- Lower end cover of a floor robot. It also holds the operator's screen, read by someone standing. 100 a year.
- Datum: outer end face, middle, floor.
- Covers beside it begin 179.5 to either side, from 106 up. At least 30 ground clearance.
- It hides a trough: 190 wide at 38 high, widening to 292 at 88.
- Top at 192 high, reaching back to a wall 68 behind the face.
- M4 nuts: in the face at ±150, 120 high; in the top at ±150, 42 back.
- Frame plate under the top has a notch, 246 wide and 44 deep.
- Screen: front 124 by 78, body 116 by 70, clamped from behind.
- Small welded pieces may close side gaps.
- Knocks from feet and trolleys.

A screen low on an upright face can't be read from above, so the middle of this cover leans back 20°. It does so from 96 mm high to the top, which takes it 35 mm inwards, inside the frame's notch. The leaning facet is 236 mm wide for the same reason.

The whole is one piece of 1.5 mm DC01, laser-cut and folded. The facet can fold differently from its neighbours because it is slit free on both sides, down to 91 mm. Each slit is 1.5 mm wide, and a welded cheek of the same sheet fills it.

The screen's opening is 117 by 71, half a millimetre round the body, so the front's rim covers it. The top is folded back 67 mm, stops 1 mm short of the wall and stiffens the face. The foot is 34 mm above the floor and narrows to a flat of 165 mm between 45 mm radii, which still covers the trough.

The model, in build123d:

```python
"""Apron. Its middle is slit free and leans back to carry the screen."""

import math
from build123d import *

HALF_W, HALF_L, CORNER_CUT = 325, 460, 65
SKIN, SEAM = 1.5, 1  # cover sheet and its inside bend radius; gap between two covers
Z_APRON = 34
Z_CORNER = 106
Z_LEDGE = 192
Z_BAND = 234
APRON_X, APRON_FOOT_X, APRON_R = 179, 100, 45
TAB_X = 150
Z_TAB = 120
APRON_SCREW = (TAB_X, 418)
FACET_X, Z_FACET, FACET_LEAN = 118, 96, 20
SCREEN_W = 124
SCREEN_H = 78
SCREEN_RIM = 4
Z_SCREEN = 146
CORE_Y = 392
CLEAR = {3: 3.4, 4: 4.5, 5: 5.5, 6: 6.6, 8: 9, 10: 11}
SIDES = (-1, 1)
UP = (0, 0, 1)
UNDER = (Align.CENTER, Align.CENTER, Align.MAX)


def at(point, up=UP, along=None):
    """A place with its z along up and its x along along."""
    return Location(Plane(origin=point, x_dir=along, z_dir=up))


def two(x, y=0):
    return [(-x, y), (x, y)]


def level(points, z, up=UP):
    return [at((x, y, z), up, (1, 0, 0)) for x, y in points]


def wall(sx, sy, x=HALF_W, y=HALF_L):
    """An outer face at floor level: x to the right as seen from outside, y up, z outward. Two signs give a chamfer."""
    cut = CORNER_CUT / 2 if sx and sy else 0
    return at((sx * (x - cut), sy * (y - cut), 0), (sx, sy, 0), (-sy, sx, 0))


FRONT = wall(0, -1)
FACET_SLOPE = math.tan(math.radians(FACET_LEAN))
FACET = FRONT * Pos(0, Z_SCREEN, (Z_FACET - Z_SCREEN) * FACET_SLOPE) * Rot(-FACET_LEAN, 0, 0)


def strip(points, t, r):
    """Section of sheet t thick, lying to the left of the line through points, with bends of inside radius r."""
    line = [Vector(p) for p in points]
    ways = [(b - a).normalized() for a, b in zip(line, line[1:])]
    lefts = [Vector(-w.Y, w.X) for w in (ways[0], *ways, ways[-1])]
    other = [p + (a + b) * (t / (1 + a.dot(b))) for p, a, b in zip(line, lefts, lefts[1:])]
    with BuildSketch() as section:
        Polygon(*line, *other[::-1], align=None)
        for k in range(1, len(line) - 1):
            inside, outside = (other[k], line[k]) if ways[k - 1].cross(ways[k]).Z > 0 else (line[k], other[k])
            fillet(section.vertices().sort_by_distance(inside)[0], r)
            fillet(section.vertices().sort_by_distance(outside)[0], r + t)
    return section.sketch


def drilled(places, d, depth):
    """Holes in the open part, down the z of each place."""
    with Locations(*places):
        Cylinder(d / 2, depth, align=UNDER, mode=Mode.SUBTRACT)


def hanging_cover(section, half, outline):
    """Into the open part: a face in xy with its outside at z = 0, flanged as in section and trimmed to outline."""
    extrude(Plane.ZY * strip(section, SKIN, SKIN), half, both=True)
    extrude(outline, 100, both=True, mode=Mode.INTERSECT)


def end_cover():
    half = APRON_X - SEAM / 2
    with BuildSketch(mode=Mode.PRIVATE) as outline:
        Polygon((-APRON_FOOT_X, Z_APRON), (APRON_FOOT_X, Z_APRON), (half, Z_CORNER), (half, Z_BAND), (-half, Z_BAND), (-half, Z_CORNER), align=None)
        fillet(outline.vertices().group_by(Axis.Y)[0], APRON_R)
    hanging_cover([(0, Z_APRON), (0, Z_LEDGE), (CORE_Y + SEAM - HALF_L, Z_LEDGE)], half, outline.sketch)
    drilled(level(two(TAB_X, Z_TAB), 0), CLEAR[4], SKIN)


root, depth = Z_FACET - 5, HALF_L - CORE_Y - SEAM
with BuildPart() as p:
    end_cover()
    drilled([at((s * APRON_SCREW[0], Z_LEDGE, APRON_SCREW[1] - HALF_L), (0, 1, 0)) for s in SIDES], CLEAR[4], SKIN)
    with Locations((0, root, 0)):
        Box(2 * (FACET_X + SKIN), 200, 200, align=(Align.CENTER, Align.MIN, Align.CENTER), mode=Mode.SUBTRACT)
    facet = strip([(0, root), (0, Z_FACET), ((Z_FACET - Z_LEDGE) * FACET_SLOPE, Z_LEDGE), (-depth, Z_LEDGE)], SKIN, SKIN)
    extrude(Plane.ZY * facet, FACET_X, both=True)
    with BuildSketch(FRONT.inverse() * FACET):
        RectangleRounded(SCREEN_W - 2 * SCREEN_RIM + 1, SCREEN_H - 2 * SCREEN_RIM + 1, 1)
    extrude(amount=-SKIN, mode=Mode.SUBTRACT)

result = p.part
```
